Design the arm that takes a servo's torque to one jaw of a claw and, through gear teeth, to the other. From the shaft's axis as datum: a disc horn lies under the arm with four M3 threads on a 14 mm circle and a 5.5 mm screw head standing in the middle. The other jaw's sector, from an 11-tooth wheel of module 2.5, is 2 mm thick and turns 27.8 mm away; the mesh must last over 67.8° of travel. A finger plate fastens under the arm with two M3 screws 7 mm apart, the outer one 34 mm from the axis, and needs 1.5 mm of adjustment inward, but no more: its heel then passes the servo's ear by 0.4 mm. Another of the plate's screws has its 5.5 mm head beside the arm's end, 42.7 mm from the axis along the screws' line and 2.4 mm off it toward the other jaw; it moves inward with the plate. With the jaws closed, the screws' line stands 94.6° from the line between the axes, and a gap of the other sector lies 1.6° to the wrist side of that line. Stall torque is 1.08 N m. The yearly need is 10,000.

Lever and gear become one stamped blank of 2 mm aluminium 6061-T6, so the teeth need no cutting of their own.

A tooth must enter the other sector's gap at 94.6 + 1.6 = 96.2° from the screws' line. I start the sector at 63.5°; one pitch of 32.7° puts the second tooth there. Travel is about two pitches, so the mesh ends at the fourth of six teeth.

At stall the teeth carry 1080 / 13.9 = 78 N. Taken at the tip of a 4 mm wide tooth, that gives 78 × 5.5 / 5.33 = 80 MPa at the root. Roots are filleted and noses rounded.

The finger's slot has end centres at 25.5 and 34 mm, which gives two screws 7 mm apart their 1.5 mm. A 7.2 mm hole clears the shaft screw's head. Only 1.8 mm of metal separates it from the horn holes, so the holes are pierced at two stations. A 9.4 mm hole lightens the lever.

CAD program (CadQuery, mm):

```python
"""Driven arm, drawn upside down: the horn and the finger plate lie on its z = 2 face.

The shaft's axis is at the origin, and x runs along the slot.
"""

import math
import cadquery as cq

SHEET = 2
M3_HOLE = 3.2
EDGE_R = 1  # on the plain corners of a blank
WHEEL_TEETH = 11
SECTOR_TEETH = 6
TOOTH_PITCH = 360 / WHEEL_TEETH
ROOT_R = 10.75
TOOTH_W = 4
FLANK_START = 12.75  # the flank leaves the parallel shank at the base circle
FLANK_R = 5.5
NOSE_R = 1.4
ROOT_FILLET = 0.8
DRIVEN_FIRST_TOOTH = -63.5  # from the slot's line
LEVER = [(0, -9.1, 0), (38.3, -3.4, 2), (37.1, 4.9, 2), (18.4, 11.5, EDGE_R), (0, 8.7, 0)]
LEVER_BLEND = 4  # into the back of the hub
DRIVEN_THROAT_R = 0.9
LIGHTENING_AT, LIGHTENING_D = (18.3, 4), 9.4
NOTCH_AT, NOTCH_R = (23.8, -6.3), 2.5  # keeps the lever from covering a hollow in the finger plate's gripping edge
SLOT_FROM, SLOT_TO = 25.5, 34  # a finger slides back 1.5; its heel then passes the servo's ear by 0.4
SHAFT_SCREW_HOLE = 7.2
HORN_PHASE = 40  # first horn screw, from the slot's line
HORN_CIRCLE = 14


def polar(radius, degrees, centre=(0, 0)):
    return centre[0] + radius * math.cos(math.radians(degrees)), centre[1] + radius * math.sin(math.radians(degrees))


HORN_HOLES = [polar(HORN_CIRCLE / 2, 90 * k) for k in range(4)]


def edges_at(body, *points):
    """The upright edges nearest to the (x, y) points."""
    upright = body.edges("|Z")
    return body.newObject(
        [upright.edges(cq.selectors.NearestToPointSelector((x, y, SHEET / 2))).val() for x, y in points]
    )


def rounded_polygon(corners):
    """A plate through (x, y, radius) corners."""
    plate = cq.Workplane("XY").polyline([corner[:2] for corner in corners]).close().extrude(SHEET)
    for x, y, radius in corners:
        if radius:
            plate = edges_at(plate, (x, y)).fillet(radius)
    return plate


def tooth_outline():
    """One tooth along x: a parallel shank, two flank arcs and a round nose."""
    half, foot = TOOTH_W / 2, ROOT_R / 2
    point = (FLANK_START + math.sqrt(FLANK_R**2 - (FLANK_R - half) ** 2), 0)
    sweep = math.degrees(math.acos((FLANK_R - half) / FLANK_R))
    x, y = polar(FLANK_R, -90 + sweep / 2, (FLANK_START, FLANK_R - half))  # middle of the lower flank
    return (
        cq.Workplane("XY")
        .moveTo(FLANK_START, half)
        .lineTo(foot, half)
        .lineTo(foot, -half)
        .lineTo(FLANK_START, -half)
        .threePointArc((x, y), point)
        .threePointArc((x, -y), (FLANK_START, half))
        .close()
        .extrude(SHEET)
        .edges("|Z and >X")
        .fillet(NOSE_R)
    )


def arm_outline(first_tooth, throat_r):
    """Hub, sector and lever, with the lightening hole and the finger's slot."""
    tooth, lever = tooth_outline(), rounded_polygon(LEVER)
    teeth = [first_tooth - k * TOOTH_PITCH for k in range(SECTOR_TEETH)]

    # the hub ends at the first tooth
    gap = (
        cq.Workplane("XY")
        .polyline([(0, 0), polar(2 * ROOT_R, first_tooth), (2 * ROOT_R, 0)])
        .close()
        .extrude(SHEET)
    )
    arm = cq.Workplane("XY").circle(ROOT_R).extrude(SHEET).cut(gap).union(lever)
    arm = edges_at(arm, polar(ROOT_R, 60)).fillet(LEVER_BLEND)
    for angle in teeth:
        arm = arm.union(tooth.rotate((0, 0, 0), (0, 0, 1), angle))
    arm = edges_at(arm, polar(ROOT_R, first_tooth + TOOTH_PITCH / 2)).fillet(throat_r)
    arm = arm.cut(cq.Workplane("XY").center(*NOTCH_AT).circle(NOTCH_R).extrude(SHEET))

    # both sides of every tooth but the throat's, and the notch's two corners
    half_angle = math.degrees(math.asin(TOOTH_W / 2 / ROOT_R))
    roots = [polar(ROOT_R, angle + side) for angle in teeth for side in (half_angle, -half_angle)][1:]
    notch_corners = [(NOTCH_AT[0] + side, NOTCH_AT[1]) for side in (-NOTCH_R, NOTCH_R)]
    arm = edges_at(arm, *roots, *notch_corners).fillet(ROOT_FILLET)

    return (
        arm.pushPoints([LIGHTENING_AT])
        .circle(LIGHTENING_D / 2)
        .cutThruAll()
        .pushPoints([((SLOT_FROM + SLOT_TO) / 2, 0)])
        .slot2D(SLOT_TO - SLOT_FROM + M3_HOLE, M3_HOLE)
        .cutThruAll()
    )


result = (
    arm_outline(DRIVEN_FIRST_TOOTH, DRIVEN_THROAT_R)
    .pushPoints([(0, 0)])
    .circle(SHAFT_SCREW_HOLE / 2)
    .cutThruAll()
    .polarArray(HORN_CIRCLE / 2, HORN_PHASE, 360, len(HORN_HOLES))
    .circle(M3_HOLE / 2)
    .cutThruAll()
)
```
